Players press bass strings onto 24 frets set in this board. Take the nut's face and the centre line as datum.

The neck's glue face is flat, 46 mm wide at the nut and widening evenly to 69 mm at 675 mm. Two 3 mm pins stand 2.5 mm out of it, at 17 mm (12 mm to the treble side) and at 660 mm (12 mm to the bass side). Nut and bridge hold the strings on an arc of 400 mm radius. Scale is 889 mm, so fret n lies at 889 × (1 − 2^(−n/12)), within 0.2 mm.

The fret wire has a crown 2.8 mm wide and a tang 1.6 mm deep and 0.6 mm thick, which we can crimp to 1.3 mm over all. Position marks: shell dots of 6.35 × 1.5 mm on the face, 2 × 3 mm pegs in the bass edge. Fingers and sweat touch it daily. Yearly need: 1,000.

Fret position is the hard requirement, so radius, slots, dot holes and outline are all routed in one set-up with the board lying flat. Rosewood wears well under strings and needs only oil.

An end mill sets the slot width: 1.2 mm. Tangs crimped to 1.3 mm bite 0.05 mm into each wall, which centres the frets while epoxy sets. The 2.8 mm crown still covers the slot by 0.8 mm on each side. The slots are 2 mm deep, leaving 0.4 mm under the tang for glue, and their floor follows the 400 mm arch, so the depth is the same right across.

The board is 6.5 mm thick in the middle and 5 mm at its widest edges, so at least 3 mm of wood stays under every slot. It ends at 675 mm, 8 mm past the last fret, with 5 mm corners. Pin holes are 3.1 mm wide and 3 mm deep, so the pins never hold the board off the glue.

The part in CadQuery (millimetres):

```python
"""Fingerboard. The nut's face is at z = 985 and the last fret lies toward -z; x = 0 is the centre line, +x the bass side, and y = 0 the glue face."""

from math import sqrt
import cadquery as cq

SCALE = 889
NUT_Z = 985
NUT_W = 46
BRIDGE_Z = NUT_Z - SCALE
FRETS, BOARD_END, BOARD_T, BOARD_R, BOARD_CORNER = 24, 310, 6.5, 400, 5
SLOT_W, SLOT_DEPTH = 1.2, 2
PIN_D = 3
PIN_OUT = 2.5
PINS = ((12, 325), (-12, 968))
DOT_FRETS, DOT_PAIR = (3, 5, 7, 9, 12, 15, 17, 19, 21, 24), 9
DOT_D, DOT_T, SIDE_DOT_D, SIDE_DOT_L, SIDE_DOT_Y = 6.35, 1.5, 2, 3, 2.5
NECK_TAPER = 0.017


def neck_half(z):
    return NUT_W / 2 + (NUT_Z - z) * NECK_TAPER


def fret_z(n):
    return BRIDGE_Z + SCALE * 2 ** (-n / 12)


def sag(x, radius=BOARD_R):
    return radius - sqrt(radius**2 - x**2)


dot_zs = {n: (fret_z(n - 1) + fret_z(n)) / 2 for n in DOT_FRETS}
dot_at = [(x, BOARD_T - sag(x), z) for n, z in dot_zs.items() for x in ((0,) if n % 12 else (-DOT_PAIR, DOT_PAIR))]
side_dot_at = [(neck_half(z), SIDE_DOT_Y, z) for z in dot_zs.values()]
# each hole: mouth, outward direction, diameter, depth
dot_holes = [(at, (0, 1, 0), DOT_D + 0.05, DOT_T) for at in dot_at]
side_dot_holes = [(at, (1, 0, 0), SIDE_DOT_D + 0.05, SIDE_DOT_L) for at in side_dot_at]
pin_holes = [((x, 0, z), (0, -1, 0), PIN_D + 0.1, PIN_OUT + 0.5) for x, z in PINS]


def drill(body, holes):
    for at, out, d, depth in holes:
        tool = (
            cq.Workplane(cq.Plane(origin=at, normal=out))
            .workplane(offset=-depth)
            .circle(d / 2)
            .extrude(depth + 0.5)
        )
        body = body.cut(tool)
    return body


def board_outline():
    return (
        cq.Workplane("XZ")
        .polyline([(side * neck_half(z), z) for side, z in ((1, BOARD_END), (1, NUT_Z), (-1, NUT_Z), (-1, BOARD_END))])
        .close()
        .extrude(-BOARD_T - 1)
        .edges("|Y")
        .edges("<Z")
        .fillet(BOARD_CORNER)
    )


def section(z):
    """The board's cross-section at z, with room to trim the sides and the underside."""
    half = neck_half(z) + 3
    edge_y = BOARD_T - sag(half)
    return (
        cq.Workplane("XY", origin=(0, 0, z))
        .moveTo(-half, -BOARD_T - 1)
        .lineTo(half, -BOARD_T - 1)
        .lineTo(half, edge_y)
        .threePointArc((0, BOARD_T), (-half, edge_y))
        .close()
        .val()
    )


# their floor follows the top
slots = (
    cq.Workplane("XZ")
    .pushPoints([(0, fret_z(n)) for n in range(1, FRETS + 1)])
    .rect(2 * NUT_W, SLOT_W)
    .extrude(-BOARD_T - 1)
    .cut(cq.Workplane("XY", origin=(0, BOARD_T - BOARD_R, 0)).circle(BOARD_R - SLOT_DEPTH).extrude(NUT_Z))
)

board = cq.Workplane(obj=cq.Solid.makeLoft([section(z) for z in (BOARD_END - 3, NUT_Z + 3)]))
board = board.intersect(board_outline()).cut(slots)
board = drill(board, dot_holes + side_dot_holes + pin_holes)

result = board
```
